A small stepper motor moves a sliding arm in and out by a gear rack. This part sits on the motor's shaft and drives the rack.

Requirements, with heights from the rack's lower edge:
- Shaft: 5 mm across, vertical, with a flat 0.5 mm deep from 6 mm below the datum to 9 mm above it.
- Rack: acetal, module 0.6, pressure angle 20°, 6 mm wide; its pitch line is 5.1 mm from the shaft's centre.
- A fixed platform lies 7 mm below the datum.
- Motor torque: up to 0.06 N m, in both directions, with frequent reversals.
- It must not slip on the shaft, and must come off for service.
- No regular greasing.
- 3,000 a year.

At 5.1 mm pitch radius and module 0.6 the gear has 17 teeth. The tooth load is small, 0.06 N m / 5.1 mm = 12 N, so wear and grip on the shaft decide the rest.

Brass C360 runs well against acetal without grease, and it cuts cleanly. The blank is turned and its bore reamed to 5.02 mm in one chucking, so that the teeth run true. Then it is hobbed. The teeth are thinned by 0.08 mm for backlash.

A set screw in the meshing part would spoil teeth that the rack needs. The pinion therefore continues 5.5 mm below the rack, still 1.5 mm clear of the platform. An M3 screw there bears on the shaft's flat. The wall between bore and tooth roots is 1.8 mm, which gives the screw about 3½ turns of thread. The tooth outside it adds next to nothing: it is 0.9 mm thick, and the 3 mm hole cuts it away. To turn in the bore, the shaft would have to lift the screw at the edge of its 2 mm flat point, with 0.06 N m / 1 mm = 60 N. Tightened, an M3 screw presses with several hundred newtons, which this thread in brass bears. Medium thread lock keeps the reversals from working it loose, and still lets it out for service. The toothed form runs the full 11.5 mm, so one hobbing pass does it all.

CAD program (build123d, mm):

```python
"""Pinion."""

import math
from build123d import *

MODULE = 0.6
PINION_TEETH = 17
BACKLASH = 0.08
GEAR_Z = (105, 111)
PINION_BORE, PINION_FOOT, PINION_SCREW = 5.02, -5.5, -2.75  # it reaches below the gear rack, for a set screw on the shaft's flat


def lean(height, draft):
    return abs(height) * math.tan(math.radians(draft))


def spun(points):
    """An outline in r, z turned about z."""
    return Solid.revolve(Face(Wire.make_polygon([(r, 0, z) for r, z in points])), 360, Axis.Z)


def boss(d, z0, z1, draft=1):
    return spun([(0, z0), (d / 2, z0), (d / 2 - lean(z1 - z0, draft), z1), (0, z1)])


def rod(d, z0, z1):
    return boss(d, z0, z1, 0)


r = MODULE * PINION_TEETH / 2
base, root, tip = r * math.cos(math.radians(20)), r - 1.25 * MODULE, r + MODULE
involute = lambda radius: math.tan(a := math.acos(min(base / radius, 1))) - a
half = lambda radius: (math.pi * MODULE / 2 - BACKLASH) / (2 * r) + involute(r) - involute(radius)
flank = [(radius * math.cos(half(radius)), radius * math.sin(half(radius))) for radius in (base, r, (r + tip) / 2, tip)]
with BuildSketch() as tooth:
    with BuildLine():
        Spline(flank)
        Line(flank[0], (0, 0))
        mirror(about=Plane.XZ)
        Line(flank[-1], (flank[-1][0], -flank[-1][1]))
    make_face()
with BuildPart() as pinion:
    with BuildSketch(Plane.XY.offset(PINION_FOOT)):
        Circle(root)
        with PolarLocations(0, PINION_TEETH):
            add(tooth.sketch)
        Circle(PINION_BORE / 2, mode=Mode.SUBTRACT)
    extrude(amount=GEAR_Z[1] - GEAR_Z[0] - PINION_FOOT)
    add(Pos(0, 0, PINION_SCREW) * Rot(0, 90, 0) * rod(3, 0, tip), mode=Mode.SUBTRACT)

result = pinion.part
```
